On the first shaft of a hoist gearbox, a helical wheel stands a short way from a taper roller bearing. A ring between them passes the wheel's thrust to the bearing.
- Shaft: ground to 25.025 mm; it steps up to 28 mm only 0.5 mm inside the wheel's face
- Gap between the bearing's inner ring and the wheel: 3.75 mm
- Wheel: flat face from 29 mm across outward, cut by one keyway 8 mm wide
- Bearing: the inner ring's face ends at 38.6 mm across; the cage moves outside it
- Thrust up to 2,500 N; no movement between the three parts
- Slides on by hand before the bearing is pressed on
- Splashed with gear oil, 460 rpm
- 2,000 a year

This ring only has to fill a 3.75 mm gap squarely and carry 2,500 N. It is turned from C45 tube, which leaves little to cut away.

The bore is 25.1 mm, 0.075 mm over the ground shaft, so the ring slides on by hand. Because the shaft's step lies inside the wheel, the ring bears on the wheel and not on the step.

The outside is 34 mm. That gives a contact band 2.5 mm wide on the wheel, beyond its chamfered bore, and stays 2.3 mm inside the edge of the bearing's inner ring, clear of the cage. Less the keyway, the band has about 225 mm², so the pressure is 2,500 / 225 = 11 MPa, which is low for this steel. Both ends of the bore have a 0.5 mm chamfer.

CAD program (FreeCAD, mm):

```python
"""First spacer."""

import FreeCAD as App
import Part
from FreeCAD import Vector

SLIP = 0.1
BREAK = 0.5
WHEEL_1_START = 32
SMALL_BORE, SMALL_WIDTH = 25, 16.25  # 30205
SMALL_SEAT = 12
FIRST_SPACER = SMALL_BORE + SLIP, 34, WHEEL_1_START - SMALL_SEAT - SMALL_WIDTH  # bore, outside, length


def bore_chamfers(bore, length):
    """What a bore with a lead-in at each end takes away."""
    r = bore / 2
    bottom = Part.makeCone(r + BREAK, r, BREAK)
    middle = Part.makeCylinder(r, length - 2 * BREAK, Vector(0, 0, BREAK))
    top = Part.makeCone(r, r + BREAK, BREAK, Vector(0, 0, length - BREAK))
    return middle.multiFuse([bottom, top]).removeSplitter()


def make_spacer(bore, outer, length):
    spacer = Part.makeCylinder(outer / 2, length)
    return spacer.cut(bore_chamfers(bore, length))


result = make_spacer(*FIRST_SPACER)
Part.show(result)
```
